Needed: the outer panel at the front of a round robot's base, 300 a year. A camera looks through it and a laser scanner looks over it. Measure heights from the floor, bearings from the front and radii from the robot's axis, in mm.

- Side panels: outer radius 231.5. Their edges are at ±57.6° up to a height of 178, and at ±55.1° above, up to their top edge at 222.
- Skirt below: top edge at 68.
- Camera: 90 wide and 25 high, centred at height 196, its face 211 ahead of the axis.
- A dark pane, ±16° wide and 158 to 222 high, is bonded behind the panel.
- Eight ABS blocks, bonded inside the panel, take the M4 screws that hold it: at ±10° and ±52° along the bottom, and at ±24° and ±51° along the top.
- The scanner's beam fills heights 236 to 246.
- Seams even, under 1 mm.
- A 100 N pull, knocks and disinfectant wipes.
- Scuffed panels are replaced, so they should need no costly tool.

The panel curves one way only, so it needs no mould. It is laser-cut flat from 3 mm ABS, opening included, and bent hot over a drum to an outer radius of 231.5 mm, flush with its neighbours. A spare costs one sheet and one bend, besides a new pane and eight new blocks, as the old ones are bonded to the scuffed panel.

Its edges follow the neighbours at 0.8 mm: 68.8 mm high at the bottom, ±57.4° at the sides, stepping in to ±54.9° above 177.2 mm.

The camera's opening is about 106 mm wide and runs from 167 to 216 mm high, so the 90 mm camera sees out with all but the lower corners of its face. It narrows toward the bottom. The pane overlaps it all round for the bond.

With a straight top at 222 mm, only 6 mm would be left above the opening, a weak strip to grip or knock. The rim therefore rises to 232 mm in the middle, within ±17°. That leaves 16 mm there and is still 4 mm under the scanner's beam.

The model, in build123d:

```python
"""Front cover."""

import itertools
import math
from build123d import *

WALL = 3  # thickness of the sheet
SEAM = 0.8  # gap between two covers


def sin(degrees):
    return math.sin(math.radians(degrees))


def cos(degrees):
    return math.cos(math.radians(degrees))


def tan(degrees):
    return math.tan(math.radians(degrees))


def polar(radius, bearing, z=0):
    return Vector(radius * sin(bearing), -radius * cos(bearing), z)


def facing(radius, bearing, z, lean=0):
    """A plane on a round wall: its normal points outward and up by lean, its y axis up the wall."""
    return Plane(polar(radius, bearing, z), (cos(bearing), sin(bearing), 0), polar(cos(lean), bearing, sin(lean)))


SKIRT_FRONT_Z = 68
SEAM_BEARING, JOG_BEARING, JOG_Z = 55, 57.5, 178
COVER_R, COVER_TOP = 231.5, 222
BROW_BEARING, BROW_Z = 17, 232
WINDOW_OUTLINE = [(0, 216), (5, 216), (10, 216), (12.2, 215), (13.2, 210), (12.2, 200), (9.5, 186), (5.2, 172), (0, 167)]  # bearing, height


def curved_wall(radius, thickness, heights, bearings):
    """Part of a tube's wall, between two heights and two bearings."""
    with BuildPart() as wall:
        with BuildSketch(Plane((0, 0, 0), polar(1, bearings[0]), polar(1, bearings[0] - 90))):
            with Locations((radius - thickness / 2, sum(heights) / 2)):
                Rectangle(thickness, heights[1] - heights[0])
        revolve(axis=Axis.Z, revolution_arc=bearings[1] - bearings[0])
    return wall.part


def radial_cutter(bearing, outline):
    """A cutter whose flanks aim at the robot's axis. outline(at) draws it, with at(angle from the bearing, height) for each point."""
    with BuildPart() as cutter:
        for distance in (150, 260):
            with BuildSketch(facing(distance, bearing, 0)):
                add(outline(lambda angle, z: (distance * tan(angle), z)))
        loft(ruled=True)
    return cutter.part


HALF_SEAM = math.degrees(SEAM / 2 / COVER_R)
FRONT_COVER_SPAN = (HALF_SEAM - JOG_BEARING, JOG_BEARING - HALF_SEAM)


def window_outline(at):
    points = WINDOW_OUTLINE + [(-a, z) for a, z in WINDOW_OUTLINE[-2::-1]]
    steps = list(itertools.accumulate((math.hypot(COVER_R * math.radians(b[0] - a[0]), b[1] - a[1]) for a, b in zip(points, points[1:])), initial=0))
    return Face(Wire([Edge.make_spline([at(*p) for p in points[:-1]], periodic=True, parameters=steps)]))


def brow_outline(at):
    rise = [(BROW_BEARING * k / 4, COVER_TOP + (BROW_Z - COVER_TOP) * (1 - (k / 4) ** 2)) for k in range(-4, 5)]
    curve = Edge.make_spline([at(*p) for p in rise], parameters=list(range(9)))
    return Face(Wire([curve, *Wire.make_polygon([at(*rise[-1]), at(BROW_BEARING, 250), at(-BROW_BEARING, 250), at(*rise[0])], close=False).edges()]))


with BuildPart() as part:
    add(curved_wall(COVER_R, WALL, (SKIRT_FRONT_Z + SEAM, BROW_Z + 1), FRONT_COVER_SPAN))
    for span in ((-90, -BROW_BEARING), (BROW_BEARING, 90)):
        add(curved_wall(250, 60, (COVER_TOP, 250), span), mode=Mode.SUBTRACT)
    for span in ((-90, HALF_SEAM - SEAM_BEARING), (SEAM_BEARING - HALF_SEAM, 90)):
        add(curved_wall(250, 60, (JOG_Z - SEAM, 250), span), mode=Mode.SUBTRACT)
    add([radial_cutter(0, brow_outline), radial_cutter(0, window_outline)], mode=Mode.SUBTRACT)

result = part.part
```
